The rolling camera head of a sewer crawler hangs on a spindle, and a fixed collar holds that spindle's bearings in front of the lift's aluminium carrier, exposed to sewage and knocks. In mm forward from the carrier's face, two 20 x 32 x 7 ball bearings sit at -4 to 3 and 30 to 37, a 22 x 32 x 7 shaft seal at 38.5 to 45.5, and the spindle's own flange, 38 across, turns from 47 on; the carrier offers a 42 mm bore, 11 deep, and six M3 threads on a 50 circle. A knock can put 340 N across the head 140 mm out, the joint must hold 0.5 bar of gas, and 200 are wanted a year.

With 340 N at 140 mm, the front bearing takes 340 × (140 + 0.5) / 34 = 1,400 N. The collar is turned from 304, which needs no coating that a knock could chip.

Both bearing seats are bored to 31.98 mm for a press fit. Between them a lip of 28 mm bore gives each bearing a shoulder, so one goes in from each end. The front seat runs on to take the seal. Outside, the neck is 38 across like the spindle's flange, ends 1 mm short of it, and keeps a 3 mm wall round the bearing.

Where the neck leaves the 3 mm step on the flange, it bends with 1,400 N × 24.5 mm = 34 N m, only 9 MPa in a 38/28 tube. The flange is 60 across and 6 thick, with the screw heads sunk by 3. The spigot, 7 long, centres the collar and has an O-ring groove.

The model, in OpenSCAD:

```openscad
// Collar.

$fn = 96;
eps = 0.01;

CLEARANCE = 3.4;  // M3, ISO 273 medium
SPOTFACE = 6;  // counterbore for an M3 cap head
B6804 = [20, 32, 7];
GROOVE = [2, 1.15];  // 1.5 O-ring cord: groove width, depth
LEAD_IN = 0.4;
SLIP = 0.03;  // comes off the spigot's radius, so that it slides into the carrier's bore
SNUG = 0.02;
FLANGE_D = 60;
FLANGE_T = 6;
FLANGE_CIRCLE = 50;
FLANGE_SCREWS = 6;
FLANGE_SINK = 3;
NECK_D = 38;
NECK_L = 46;
SPIGOT_D = 42;
SPIGOT_L = 7;
SPIGOT_SEAL_AT = -3.5;
ROLL_BEARINGS = [-4, 30];

function xy(p) = [p[0], p[1]];

// The point at a distance from one corner towards another.
function toward(here, other, distance) =
    here + (other - here) * distance / norm(other - here);

// A closed outline; a third number on a point chamfers that corner.
function corners(points) =
    let (n = len(points))
    [for (i = [0 : n - 1])
        let (here = points[i])
        each len(here) == 2
            ? [here]
            : [for (step = [n - 1, 1])
                toward(xy(here), xy(points[(i + step) % n]), here[2])]];

// Cut down from z = 0, with the head's seat at depth head.
module counterbored(d, head_d, head, depth) {
    translate([0, 0, -head])
        cylinder(d = head_d, h = head + eps);
    translate([0, 0, -depth - eps])
        cylinder(d = d, h = depth + 2 * eps);
}

module on_circle(d, count, start = 0) {
    for (k = [0 : count - 1])
        rotate([0, 0, start + 360 * k / count])
            translate([d / 2, 0, 0])
                children();
}

module collar_section() {
    spigot = (SPIGOT_D - 2 * SLIP) / 2;
    bore = (B6804[1] - SNUG) / 2;
    wide = GROOVE[0];
    deep = GROOVE[1];
    rear = ROLL_BEARINGS[0] + B6804[2];
    front = ROLL_BEARINGS[1];

    groove = [
        [spigot, SPIGOT_SEAL_AT - wide / 2],
        [SPIGOT_D / 2 - deep, SPIGOT_SEAL_AT - wide / 2],
        [SPIGOT_D / 2 - deep, SPIGOT_SEAL_AT + wide / 2],
        [spigot, SPIGOT_SEAL_AT + wide / 2],
    ];

    polygon(corners([
        [bore, -SPIGOT_L, LEAD_IN],
        [spigot, -SPIGOT_L, 0.6],
        each groove,
        [spigot, 0],
        [FLANGE_D / 2, 0, 0.3],
        [FLANGE_D / 2, FLANGE_T, 0.8],
        [NECK_D / 2 + 2, FLANGE_T],
        [NECK_D / 2 + 2, FLANGE_T + 3, 0.8],
        [NECK_D / 2, FLANGE_T + 3],
        [NECK_D / 2, NECK_L, 0.5],
        [bore, NECK_L, 0.6],
        [bore, front],
        [bore - 2, front],
        [bore - 2, rear],
        [bore, rear],
    ]));
}

module collar() {
    difference() {
        rotate_extrude()
            collar_section();
        translate([0, 0, FLANGE_T])
            on_circle(FLANGE_CIRCLE, FLANGE_SCREWS)
                counterbored(CLEARANCE, SPOTFACE, FLANGE_SINK, FLANGE_T);
    }
}

collar();
```
